- Holds down the battery of a delivery robot and carries two circuit boards over it.
- Datum: top of the battery tray's floor, at the pack's centre; x across, y along.
- Pack: 140 (x) x 190 (y) x 72 mm, 3.2 kg. Foam pads on all its faces are to end up 3.5 mm thick. Its leads leave one long side, 63 mm up the pack.
- Tray: a channel 242 mm long, with walls 147 mm apart inside and 56.5 mm high along the long sides. M4 threads lie under its floor at x ±50, y ±112.
- Boards: two, each 130 x 88 mm, with fixing holes at x 0 and ±60, y ±7 and ±85.
- Van transport: jolts of 5 g.
- It must lift out through a window 170 mm wide.
- 600 a year.

One folded strip does both jobs. It is a hat section in 1.5 mm DC01 sheet, laser-cut and bent four times: feet on the tray's floor, two end walls, and a flat top.

The walls stand 197 mm apart inside, which is the pack's 190 mm plus two squeezed pads. The top's underside is 79 mm up, again the pack plus two pads. So the fold sizes set the squeeze, and nobody has to adjust it.

The long sides stay open. The tray's own walls hold the pack there, and the leads come out above them. At 137 mm wide the lid drops between those walls and passes the window.

A 5 g jolt presses the top with 3.2 × 49 = 157 N. If half of that acts 33 mm from each end wall, the 137 x 1.5 mm section, less a row of three holes, sees about 56 MPa.

Twelve 4.2 mm holes take pressed-in standoffs, so the boards are screwed on from above. The feet have 4.5 mm holes for the M4 screws.

CAD program (CadQuery, mm):

```python
"""Battery lid."""

import cadquery as cq

SIDES = (-1, 1)
CLEAR = {3: 3.4, 4: 4.5, 5: 5.5, 6: 6.6, 8: 9, 10: 10.5}  # clearance holes by thread


def four(x, y):
    """The four corners of a pattern that is symmetric both ways."""
    return [(i * x, j * y) for j in SIDES for i in SIDES]


BATTERY_W, BATTERY_L, BATTERY_H = 140, 190, 72  # 7S8P of 18650 cells
BOX_T = 1.5
BOX_L = 242
PAD_SQUEEZED = 3.5
BOX_SCREWS = four(50, 112)
LID_H = BATTERY_H + 2 * PAD_SQUEEZED + BOX_T
CLINCH_HOLE = 4.2
BOARD_HOLES, POWER_Y, INTERFACE_Y = [(x, j * 39) for j in SIDES for x in (-60, 0, 60)], -46, 46

BOARD_STANDOFFS = [(x, y + middle) for middle in (POWER_Y, INTERFACE_Y) for x, y in BOARD_HOLES]

inside = BATTERY_L / 2 + PAD_SQUEEZED
outside = inside + BOX_T

# Half of the folded section, bent to an inside radius of BOX_T
lid = (
    cq.Workplane("YZ")
    .moveTo(0, LID_H)
    .lineTo(outside - 2 * BOX_T, LID_H)
    .tangentArcPoint((2 * BOX_T, -2 * BOX_T))
    .lineTo(outside, 2 * BOX_T)
    .tangentArcPoint((BOX_T, -BOX_T))
    .lineTo(BOX_L / 2, BOX_T)
    .lineTo(BOX_L / 2, 0)
    .lineTo(outside + BOX_T, 0)
    .tangentArcPoint((-2 * BOX_T, 2 * BOX_T))
    .lineTo(inside, LID_H - 2 * BOX_T)
    .tangentArcPoint((-BOX_T, BOX_T))
    .lineTo(0, LID_H - BOX_T)
    .close()
    .extrude(BATTERY_W / 2 - 1.5, both=True)
    .mirror("XZ", union=True)
)
lid = lid.faces("<Y or >Y").edges("|Z").fillet(4)

lid = (
    lid.copyWorkplane(cq.Workplane("XY", origin=(0, 0, LID_H)))
    .pushPoints(BOX_SCREWS)
    .hole(CLEAR[4])
    .copyWorkplane(cq.Workplane("XY", origin=(0, 0, LID_H)))
    .pushPoints(BOARD_STANDOFFS)
    .hole(CLINCH_HOLE)
)

result = lid
```
